When the wearer of a forearm prosthesis rests it on a table, this part takes the rubbing in place of the soft silicone socket. It sits near the elbow on an oval flat of 44 x 27 mm. From that flat, an oval hole of 34.2 x 17.2 mm goes 2.6 mm deep and then widens to 37.9 x 20.9 mm toward the limb. The part must stay in by itself, yet come out by hand when worn, and nothing sharp may meet silicone or skin. It carries about 60 N, the weight of the arm and its load. 150 a year.

The silicone stretches, so the pad can be a rigid button with no other fastening. PA12 wears well, and sintering it needs no tool at 150 a year. Tumbling takes off the sharp edges.

The outer plate is an oval of 42 x 25 mm, 2.6 mm thick, just inside the flat. At 60 N its top, about 556 mm² without the groove and the rounded edge, presses on the table with 0.11 MPa. Its underside bears on the silicone with the 330 mm² round the neck, at 0.18 MPa, which is still little for silicone. Its upper edge is rounded by 1.4 mm, and a groove 0.8 mm deep runs inside the rim.

The neck measures 35 x 18 mm, 0.8 mm more than the hole each way, so the silicone grips it. It is 2.2 mm long in a 2.6 mm wall, which squeezes the silicone by 0.4 mm. Behind it a foot of 37.5 x 20.5 mm, 1.2 mm thick, catches 1.25 mm beyond the neck all round. That is enough to hold and still lets it be pushed through by hand.

The model, in CadQuery:

```python
"""Elbow pad."""

import cadquery as cq

PAD_L, PAD_W, PAD_NECK, PAD_FOOT = 42, 25, 7, 4.5  # the neck and the foot are so much smaller
PAD_WALL, PAD_FOOT_T = 2.2, 1.2


def ellipse(less, z=0):
    """The elbow pad's outline, smaller by less each way."""
    return cq.Workplane("XY", origin=(0, 0, z)).ellipse((PAD_L - less) / 2, (PAD_W - less) / 2)


pad = ellipse(0).extrude(2.6).faces(">Z").edges().fillet(1.4)
groove = ellipse(5.5, 1.8).extrude(1).cut(ellipse(8.5, 1.8).extrude(1))  # the groove inside the rim
neck = ellipse(PAD_NECK).extrude(-PAD_WALL)
foot = ellipse(PAD_FOOT, -PAD_WALL).extrude(-PAD_FOOT_T)

result = pad.cut(groove).union(neck).union(foot)
```
